- While a case is filled from above, this part holds one long top flap open and pushes both short flaps outward. Two per machine, one on each side; 50 a year.
- Datum: pivot axis, parallel to the long wall. The wall's outside is 131 toward the case and its top 215 below.
- In the working position the hub's face slopes 55° down toward the case. It is 38 from the axis on the upper side, 25 wide and 100 long, centred on the case. The part is welded to it.
- Long flap: 140 high, to be held 40° outward.
- End walls: 200 either side of the middle. Their flaps are to lean 13° outward.
- Packs come down into the case in rows 360 long, centred between the end walls. The nearest row's side is 139 from the axis toward the case.
- It swings up 42° to let cases pass, with 10 N·m.

The part has to reach over the long flap and press it outward from inside, so it is a hook. An arm runs 169 mm down the slope. There the sheet bends back by 80° into a 61 mm blade, which then points outward and down at 45°. Its edge meets the flap about 57 above the case top, where a 40° lean puts it.

The same blade does the short flaps. Its edge is 340 wide and enters easily between the short flaps, which stand 394 apart inside. It widens to 452 over two horns that stand 40 back past the bend. Their ends are about 128 above the case top, where a flap leaning 13° is 226 from the middle, half of 452. The horns reach about 20 over the nearest row of packs, so they stand 368 apart: the row, 360 long, passes between them with 4 to spare at each end.

Arm, blade and horns are one laser-cut piece of 3 mm 304 with a single bend, so no joint can catch card.

CAD program (build123d, mm):

```python
"""Flap holder, drawn upside down: x runs down the arm, y along the pivot axis from one end of the hub, z from the arm's outer face toward the axis, which lies at x = 0, z = 41."""

import math
from build123d import *

def slanted(start, length, angle):
    return start[0] + length * math.cos(math.radians(angle)), start[1] + length * math.sin(math.radians(angle))


FOLDER_W = 100
FOLDER_T = 3
PADDLE_L, PADDLE_BEND, BLADE_L, HORN_L, BLADE_HALVES = 169, 80, 61, 40, (170, 184, 226)  # half widths: tip, between the horns, over the horns
Z = Vector(0, 0, 1)


def outline(*corners, mode=Mode.ADD):
    turning = sum(a[0] * b[1] - a[1] * b[0] for a, b in zip(corners, corners[1:] + corners[:1]))
    Polygon(*(corners if turning > 0 else corners[::-1]), align=None, mode=mode)


def folded(t, *corners):
    """The section of a sheet bent at the corners, inside radius t; the metal lies left of the line."""
    points = [Vector(*c) for c in corners]
    ways = [(b - a).normalized() for a, b in zip(points, points[1:])]
    sides = []
    for off in (0, t):
        last, edges = points[0] + Z.cross(ways[0]) * off, []
        for corner, u, v in zip(points[1:], ways, ways[1:]):
            left = 1 if u.cross(v).Z > 0 else -1
            radius = 2 * t if left > 0 else t
            centre = corner - u * radius * math.tan(math.radians(u.get_angle(v)) / 2) + Z.cross(u) * radius * left
            a, b, c = (centre - Z.cross(w) * (left * radius - off) for w in (u, (u + v).normalized(), v))
            edges += [Edge.make_line(last, a), Edge.make_three_point_arc(a, b, c)]
            last = c
        sides.append(edges + [Edge.make_line(last, points[-1] + Z.cross(ways[-1]) * off)])
    ends = [Edge.make_line(sides[0][k] @ s, sides[1][k] @ s) for k, s in ((0, 0), (-1, 1))]
    face = Face(Wire(sides[0] + sides[1] + ends))
    add(face if face.normal_at().Z > 0 else -face)


with BuildPart() as part:
    with BuildSketch(Plane.XZ):
        folded(FOLDER_T, (-12, 0), (PADDLE_L, 0), slanted((PADDLE_L, 0), BLADE_L, PADDLE_BEND))
    extrude(amount=-FOLDER_W)
    along, inward = (Vector(x, 0, z) for x, z in (slanted((0, 0), 1, PADDLE_BEND + turn) for turn in (0, 90)))
    tip, inner, outer = BLADE_HALVES
    half = [(BLADE_L, tip), (-HORN_L, outer), (-HORN_L, inner), (2 * FOLDER_T * math.tan(math.radians(PADDLE_BEND / 2)), inner)]
    with BuildSketch(Plane(origin=(PADDLE_L, FOLDER_W / 2, 0), x_dir=along, z_dir=inward)):
        outline(*half, *[(x, -y) for x, y in half[::-1]])
    extrude(amount=FOLDER_T)

result = part.part
```
